A drive module's wheel bolts to this hub, which turns inside one double row bearing. Distances run inward from the wheel's seating face.
- Wheel: bore 42 mm, 12 mm thick at the seat; six M6 screws from outside on a 58 mm circle. Its recess leaves 72 mm across behind the seat.
- Bearing: 35 x 72 x 27, from 13.5 to 40.5 mm. Its inner ring must be held both ways. The fixed housing round it ends at 11.5 mm.
- Carrier: a 19 mm stem through the middle, with a spline of 22 teeth, module 1, 24 mm over the tips, from 0 to 12 mm. Its disc begins at 45.5 mm. A circlip on the stem, about 23 mm across, bears against the hub just outside the spline. The stem must be free to tilt slightly.
- A 32 x 7 mm cap closes the outer end.

Peak torque is 74 N m. The wheel carries 4,905 N, 29 mm inward, and up to 930 N sideways at 80 mm radius. Need: 600 a year.

Side force and wheel load together decide the hub: 930 × 0.08 + 4,905 × 0.0155 = 150 N m bends it just where it leaves the bearing. With 35 mm outside and a 25 mm bore the section modulus is 3,114 mm³, so the stress is 48 MPa, reversing each turn. Tempered 42CrMo4 bears that with room for the notches.

It is turned from bar, tapped, broached, and ground on the bearing seat. The seat is 0.01 mm over size. A 44 mm shoulder holds the inner ring on one side, and a circlip in a groove on the other.

The flange is 70 mm across and 10 mm thick. It clears the wheel's recess by 1 mm and the housing by 1.5 mm. A 41.96 mm pilot, 11 mm long, centres the wheel and ends inside its bore.

The spline fills the outermost 12 mm of the bore. Behind it the 25 mm bore gives the stem 3 mm all round to tilt. In front, a 32 mm recess inside the pilot holds the circlip and the cap, which keeps the grease in.

CAD program (build123d, mm):

```python
"""Wheel hub.

z runs outward from the hub's inner end; the wheel's seating face is at z = 45.2.
Names that end in _X are places measured outward from the middle of the drive module.
"""

from math import acos, cos, degrees, hypot, pi, radians, sin, tan
from build123d import *

RUN = 0.04
SEAT = 0.01  # on the seat of an inner ring (k5)
EDGE = 0.5  # lead-in chamfer
MODULE = 1
CARRIER_X = 115
CARRIER_T = 10
CARRIER_PLAY = 0.3
SPLINE_Z = 22
SPLINE_L = 12
SPLINE_BORE = 21
WHEEL_BEARING, BEARING_X = (35, 72, 27), 130  # 3207: its two rows bear as if 42 apart
AXLE_X = CARRIER_X + CARRIER_T + CARRIER_PLAY
AXLE_BORE, AXLE_SHOULDER, AXLE_SHOULDER_L, AXLE_CLIP, AXLE_GROOVE = 25, 44, 3.5, (33, 41, 1.5), 1.6  # DIN 471
FLANGE_D, FLANGE_T, FLANGE_PCD, WHEEL_PILOT, WHEEL_PILOT_L = 70, 10, 58, 42, 11
FLANGE_X = BEARING_X + WHEEL_BEARING[2] + AXLE_SHOULDER_L
WHEEL_SEAT_X = FLANGE_X + FLANGE_T
AXLE_L = WHEEL_SEAT_X + WHEEL_PILOT_L - AXLE_X
CAP_D = 32


def polar(r, angle):
    return (r * cos(radians(angle)), r * sin(radians(angle)))


def circle_of(pcd, count, first=0):
    return [polar(pcd / 2, first + 360 * k / count) for k in range(count)]


def tip_d(teeth, module=MODULE, shift=0):
    return module * (teeth + 2 + 2 * shift)


def broken(points):
    """(d, z) corners as (r, z, arc radius or 0). A third number breaks a corner: a chamfer, or if negative a radius."""
    flat, out = [Vector(p[0] / 2, p[1]) for p in points], []
    for k, p in enumerate(points):
        if len(p) == 2:
            out.append((flat[k].X, flat[k].Y, 0))
            continue
        before, after = (flat[k] + (flat[j % len(flat)] - flat[k]).normalized() * abs(p[2]) for j in (k - 1, k + 1))
        left = (flat[k] - before).cross(after - flat[k]).Z > 0
        out += [(before.X, before.Y, 0), (after.X, after.Y, 0 if p[2] > 0 else p[2] if left else -p[2])]
    return out


def half_section(outside, inside=None):
    """A turned piece's section, from its outside and its bore, both listed along z."""
    inside = inside or [(0, outside[0][1]), (0, outside[-1][1])]
    path = broken(outside + inside[::-1])
    with BuildSketch(Plane.XZ, mode=Mode.PRIVATE) as section:
        with BuildLine():
            for a, b in zip(path[-1:] + path, path):
                if b[2]:
                    RadiusArc(a[:2], b[:2], b[2])
                elif hypot(b[0] - a[0], b[1] - a[1]) > 1e-6:
                    Line(a[:2], b[:2])
        make_face()
    return section.sketch


def plain(d, length, edge=EDGE):
    return [(d, 0, edge), (d, length, edge)] if edge else [(d, 0), (d, length)]


def flank(teeth, module, shift, backlash, root, tip, blend=0.3):
    """One flank of a 20 degree involute tooth as (radius, degrees off the tooth's middle), from the root to the tip."""
    pitch, pressure = module * teeth / 2, radians(20)
    base = pitch * cos(pressure)
    half = (module * (pi / 2 + 2 * shift * tan(pressure)) - backlash) / (2 * pitch) + tan(pressure) - pressure
    start = max(base, root / 2 + blend * module)
    radii = [start + (tip / 2 - start) * (k / 4) ** 1.3 for k in range(5)]
    points = [(r, degrees(half - tan(acos(base / r)) + acos(base / r))) for r in radii]
    return [(root / 2, points[0][1] + degrees(0.7 * blend * module / pitch))] + points if blend else points


def pattern_of_gaps(teeth, side, back, z):
    """One gap, drawn from its flank and closed at the radius `back`, and patterned round on the plane at z."""
    with BuildSketch(mode=Mode.PRIVATE) as gap:
        with BuildLine():
            low, high = [polar(r, -a) for r, a in side], [polar(r, a) for r, a in side]
            Spline(low)
            Spline(high)
            Line(low[0], high[0])
            Polyline(low[-1], polar(back, -side[-1][1]), polar(back, side[-1][1]), high[-1])
        make_face()
    with BuildSketch(Plane.XY.offset(z), mode=Mode.PRIVATE) as gaps:
        with PolarLocations(0, teeth, 180 / teeth):
            add(gap.sketch)
    return gaps.sketch


WHEEL_SCREWS = circle_of(FLANGE_PCD, 6)
SPLINE_TIP = tip_d(SPLINE_Z)
SPLINE_GAP = flank(SPLINE_Z, MODULE, 0, 0, SPLINE_BORE, SPLINE_TIP + 0.5 * MODULE, 0)
AXLE_SEAT_L, AXLE_FACE = BEARING_X + WHEEL_BEARING[2] - AXLE_X, WHEEL_SEAT_X - AXLE_X
WHEEL_HUB = ([(WHEEL_BEARING[0] + SEAT, 0, EDGE), (WHEEL_BEARING[0] + SEAT, AXLE_SEAT_L, -0.8), (AXLE_SHOULDER, AXLE_SEAT_L), (AXLE_SHOULDER, AXLE_FACE - FLANGE_T, -2),
              (FLANGE_D, AXLE_FACE - FLANGE_T, EDGE), (FLANGE_D, AXLE_FACE, EDGE), (WHEEL_PILOT - RUN, AXLE_FACE, -0.4), (WHEEL_PILOT - RUN, AXLE_L, 1)],
             [(AXLE_BORE, 0, 1), (AXLE_BORE, AXLE_FACE - SPLINE_L), (SPLINE_BORE, AXLE_FACE - SPLINE_L, EDGE), (SPLINE_BORE, AXLE_FACE), (CAP_D, AXLE_FACE), (CAP_D, AXLE_L, EDGE)])


def make_ring(bore, outside, width, edge=0):
    with BuildPart(mode=Mode.PRIVATE) as ring:
        revolve(half_section(plain(outside, width, edge), plain(bore, width, edge)), Axis.Z)
    return ring.part


with BuildPart() as hub:
    revolve(half_section(*WHEEL_HUB), Axis.Z)
    extrude(pattern_of_gaps(SPLINE_Z, SPLINE_GAP[::-1], SPLINE_BORE / 2 - 1, 0), AXLE_L, dir=(0, 0, 1), mode=Mode.SUBTRACT)
    with Locations((0, 0, BEARING_X - AXLE_X - AXLE_GROOVE)):
        add(make_ring(*AXLE_CLIP[:2], AXLE_GROOVE), mode=Mode.SUBTRACT)
    with Locations(*WHEEL_SCREWS):
        Hole(3)

result = hub.part
```
